In a robot's wrist drive, a belt with round teeth at 3 mm pitch, 10 mm wide, must turn an intermediate shaft 3.75 times slower than a motor pulley with 20 teeth and flanges. The wheel for it sits on a steel shaft seat of 10.04 ±0.005 mm, 12 mm long, which ends at a 12.5 mm shoulder, and has to carry 3.25 N m at peak and run 40 K warm without slipping. From the belt's mid-plane, the housing floor is 9.5 mm away on one side and a second belt 8.5 mm away on the other. 200 are needed a year.

The ratio sets the teeth: 3.75 x 20 = 75, or 70.9 mm over the tips. The wheel is parted from ready-toothed 6061 pulley stock and bored true to the teeth, so no teeth need cutting. It is 12 mm wide, 1 mm more than the belt on each side, and stays 3.5 mm off the floor. It has no flanges, since those on the motor pulley guide the belt.

A press fit carries the torque and needs no key or screw. The bore is 10 ±0.005 mm, so the fit is 0.03 to 0.05 mm tight. Aluminium grows more than steel and loses about 0.005 mm of that at 40 K. The loosest pair then keeps about 108 MPa, which at a friction of 0.08 holds some 15 N m, over four times the peak. A chamfer at one mouth starts the press.

The part in FreeCAD (millimetres):

```python
"""Idler wheel. Pressed on the intermediate shaft. The face towards the housing's floor is on z = 0, and the belt's mid-plane at z = 6."""

import math
import FreeCAD as App
import Part
from FreeCAD import Vector


def polar(radius, angle, x=0, y=0):
    return x + radius * math.cos(math.radians(angle)), y + radius * math.sin(math.radians(angle))


LEAD_IN = 0.5
BELT_PITCH = 3
CORD_LINE = 0.38
TOOTH_H, TOOTH_R, TOOTH_FILLET = 1.14, 0.88, 0.25  # the round 3GT tooth, which fills its groove
BELTS = {  # teeth of the driver, the driven pulley and the belt; width; height of its middle over the housing's underside
    "lift": (32, 48, 139, 10, 52.5), "first": (20, 75, 128, 10, 15.5), "second": (18, 72, 100, 16, 32)}
WHEEL_H = 12
WHEEL_SEAT_D = 10


def pitch_r(teeth):
    return teeth * BELT_PITCH / math.tau


def bore(d, z0, z1):
    return Part.makeCylinder(d / 2, z1 - z0, Vector(0, 0, z0))


def lead_in(d, face, way):
    """A chamfer at the mouth of a bore that opens upward (way 1) or downward (-1)."""
    return Part.makeCone(d / 2, d / 2 + LEAD_IN, LEAD_IN, Vector(0, 0, face - way * LEAD_IN), Vector(0, 0, way))


def tooth_row(teeth, spot):
    """A closed row of 3GT teeth; spot(along, depth) lays it along a pitch line."""
    drop = TOOTH_H - TOOTH_R - TOOTH_FILLET
    mouth = math.sqrt((TOOTH_R + TOOTH_FILLET) ** 2 - drop ** 2)
    side = [polar(TOOTH_FILLET, angle, -mouth, TOOTH_FILLET) for angle in (-90, -45, math.degrees(math.atan2(drop, mouth)))]
    tooth = [*side, (0, TOOTH_H), *[(-u, depth) for u, depth in side[::-1]], (BELT_PITCH / 2, 0)]
    row = [Vector(*spot(k * BELT_PITCH + u, CORD_LINE + depth)) for k in range(teeth) for u, depth in tooth]
    edges = [Part.Arc(a, b, c).toShape() for a, b, c in zip(row[::2], row[1::2], row[2::2] + row[:1])]
    return Part.Face(Part.Wire(edges))


def toothed(teeth):
    """The section of 3GT pulley stock, with a groove on +x."""
    return tooth_row(teeth, lambda along, depth: polar(pitch_r(teeth) - depth, math.degrees(along / pitch_r(teeth))))


wheel = toothed(BELTS["first"][1]).extrude(Vector(0, 0, WHEEL_H))
wheel = wheel.cut(bore(WHEEL_SEAT_D, 0, WHEEL_H))
wheel = wheel.cut(lead_in(WHEEL_SEAT_D, WHEEL_H, 1))

result = wheel
Part.show(result)
```
